At each end of the gears in a hydraulic pump, a plate must seal the gear faces and follow them as they wear. One shape has to serve both ends, so we need 20,000 a year.

Datum: the face toward the gears, midway between the shafts, inlet at +X.

- Gears: tips 47.9, roots 35.2, axes at Y ±21, hardened steel, 3,000 rpm
- Two tooth contacts at once, up to 7.7 apart in X; oil caught between them must escape
- Journals 24.96, with R2 fillets at the gear face
- Housing: two 48 bores, their cusps cut away by a round-ended slot midway between them, 38 long in X and 20 wide; a flat casting 6.1 behind the gears
- Behind the plate: a rubber seal, 3 wide and 2.9 high, parting outlet from inlet pressure

The outlet is at 275 bar. Oil in the teeth lifts the plate with an estimated 40 kN, and the push from behind must beat that by at least a tenth. Cool inlet oil must also be drawn through the shaft bushes, past the journals.

Bronze runs well on hardened steel, so I blank the plate from 6 mm phosphor bronze strip, mill the channels and lap the running face. The outline follows the gear tips at 47.9 mm, and the housing's two bores stop it turning.

The back has a 3-shaped groove, 4 wide and 2.4 deep, round both shafts and open toward the inlet. Outlet oil acts outside it on an estimated 1,644 mm², or 45 kN at 275 bar, about 13% more than the lift.

On the running face, two pockets 12 wide leave a 6.5 mm land at the mesh. That is less than the 7.7 mm between contacts, so caught oil can escape. A channel along the rim carries outlet pressure round to the last teeth before the inlet, which keeps the lift predictable. A short channel from each bore reaches the tooth roots as they fill, and their suction draws oil through the bush.

The bores are 26 mm, chamfered 1.5 to clear the journal fillets. The shape is symmetrical about Y 0, so it fits either end.

The model, in FreeCAD:

```python
"""Thrust plate. The running face lies on Z = 0."""

import math
import FreeCAD as App
import Part
from FreeCAD import Vector

CENTRES = 42
CHAMBER_D = 48
TIP_PLAY = 0.05  # full pressure takes it up on the inlet side, where the tips bed in as the pump is run in and flushed
TIP_D, AXIS_Y = CHAMBER_D - 2 * TIP_PLAY, CENTRES / 2
DRIVE, IDLER = AXES = [Vector(0, AXIS_Y, 0), Vector(0, -AXIS_Y, 0)]
PLATE_T, PLATE_BORE, PLATE_WAIST_R = 6, 26, 6
PLATE_CHAMFER = 1.5  # clears the journal's fillet, and bounds the face that the oil lifts
GROOVE_R, GROOVE_W, GROOVE_DEPTH, GROOVE_BEND, GROOVE_BRIDGE = 15, 4, 2.4, 7, 1.5
GROOVE_END_Y = 16  # leaves a tenth or more area behind the plate than the oil in the teeth lifts
VENT_LAND, VENT_L, VENT_W, VENT_DEPTH, VENT_R = 6.5, 18, 12, 1.2, 2  # pockets that free the oil caught in the mesh
CHANNEL_W = 3
FEED_W, FEED_FROM, FEED_TO = 1, 108, 312  # along the rim: brings outlet pressure to all but the sealing teeth
DRAW_R, DRAW_ANGLE = 18, 50  # from the bore to the filling tooth roots, whose suction draws cool oil through the bush


def polar(r, angle):
    return Vector(r * math.cos(math.radians(angle)), r * math.sin(math.radians(angle)), 0)


def arc(start, middle, end):
    return Part.Arc(start, middle, end).toShape()


def line(start, end):
    return Part.LineSegment(start, end).toShape()


def prism(edges, height):
    """A closed outline in XY, its edges in order, extruded upward."""
    return Part.Face(Part.Wire(edges)).extrude(Vector(0, 0, height))


def figure_eight(height):
    """The outline of a thrust plate, extruded."""
    r = TIP_D / 2
    waist = math.sqrt((r + PLATE_WAIST_R) ** 2 - AXIS_Y**2)
    # where the tip circles run into the waist
    x = waist * r / (r + PLATE_WAIST_R)
    y = AXIS_Y - AXIS_Y * r / (r + PLATE_WAIST_R)
    neck = waist - PLATE_WAIST_R
    return prism([
        arc(Vector(x, y, 0), Vector(0, AXIS_Y + r, 0), Vector(-x, y, 0)),
        arc(Vector(-x, y, 0), Vector(-neck, 0, 0), Vector(-x, -y, 0)),
        arc(Vector(-x, -y, 0), Vector(0, -AXIS_Y - r, 0), Vector(x, -y, 0)),
        arc(Vector(x, -y, 0), Vector(neck, 0, 0), Vector(x, y, 0)),
    ], height)


def suction_zone(height, grow=0):
    """The part of a plate's back that the 3-shaped seal keeps at inlet pressure."""
    r, bend = GROOVE_R + grow, GROOVE_BEND - grow
    left, top = -GROOVE_BRIDGE - grow, GROOVE_END_Y + grow
    right = left + TIP_D

    # centres of the bends between the circle and the straight sides
    x = left - bend
    inner = Vector(x, AXIS_Y - math.sqrt((r + bend) ** 2 - x**2), 0)
    y = top + bend
    outer = Vector(math.sqrt((r + bend) ** 2 - (y - AXIS_Y) ** 2), y, 0)

    def on_circle(centre):
        return DRIVE + (centre - DRIVE) * (r / (r + bend))

    def bend_arc(start, centre, end):
        middle = centre + ((start + end) * 0.5 - centre).normalize() * bend
        return arc(start, middle, end)

    inner_end = Vector(left, inner.y, 0)
    outer_end = Vector(outer.x, top, 0)
    half = [
        line(Vector(right, top, 0), outer_end),
        bend_arc(outer_end, outer, on_circle(outer)),
        arc(on_circle(outer), Vector(0, AXIS_Y + r, 0), on_circle(inner)),
        bend_arc(on_circle(inner), inner, inner_end),
    ]
    other_half = [e.mirror(Vector(0, 0, 0), Vector(0, 1, 0)) for e in reversed(half)]
    left_side = line(inner_end, Vector(left, -inner.y, 0))
    right_side = line(Vector(right, -top, 0), Vector(right, top, 0))
    return prism(half + [left_side] + other_half + [right_side], height)


def three(width, height):
    """A band along the seal groove, from its low-pressure wall outward."""
    return suction_zone(height, width).cut(suction_zone(height))


def plate_channels():
    """The channels in a plate's running face."""
    h = CHANNEL_W / 2
    r = (TIP_D + CHANNEL_W) / 2 - FEED_W
    start, end = FEED_FROM - 90, FEED_TO - 90
    middle = (start + end) / 2
    feed = prism([
        arc(polar(r + h, start), polar(r + h, middle), polar(r + h, end)),
        arc(polar(r + h, end), polar(r, end) + polar(h, end + 90), polar(r - h, end)),
        arc(polar(r - h, end), polar(r - h, middle), polar(r - h, start)),
        arc(polar(r - h, start), polar(r, start) + polar(h, start - 90), polar(r + h, start)),
    ], VENT_DEPTH)

    angle = DRAW_ANGLE - 90
    tip, side = polar(DRAW_R, angle), polar(h, angle + 90)
    draw = prism([
        line(-side, tip - side),
        arc(tip - side, polar(DRAW_R + h, angle), tip + side),
        line(tip + side, side),
        line(side, -side),
    ], VENT_DEPTH)

    channels = []
    for channel in (feed, draw):
        mirrored = channel.mirror(Vector(0, 0, 0), Vector(0, 1, 0))
        channels += [channel.translated(DRIVE), mirrored.translated(IDLER)]
    return channels


def vent(x):
    """A pocket with rounded corners, from x on."""
    box = Part.makeBox(VENT_L, VENT_W, VENT_DEPTH, Vector(x, -VENT_W / 2, 0))
    return box.makeFillet(VENT_R, [e for e in box.Edges if e.BoundBox.ZLength > VENT_DEPTH / 2])


plate = figure_eight(PLATE_T)
groove = three(GROOVE_W, GROOVE_DEPTH)
groove.translate(Vector(0, 0, PLATE_T - GROOVE_DEPTH))
plate = plate.cut(groove)
for axis in AXES:
    plate = plate.cut(Part.makeCylinder(PLATE_BORE / 2, PLATE_T, axis))

# the bores' rims are the only closed edges on the running face
rims = [e for e in plate.Edges if len(e.Vertexes) == 1 and abs(e.CenterOfMass.z) < 0.001]
plate = plate.makeChamfer(PLATE_CHAMFER, rims)

pockets = plate_channels() + [vent(VENT_LAND / 2), vent(-VENT_LAND / 2 - VENT_L)]
plate = plate.cut(pockets[0].multiFuse(pockets[1:]).removeSplitter())

result = plate.removeSplitter()
Part.show(result)
```
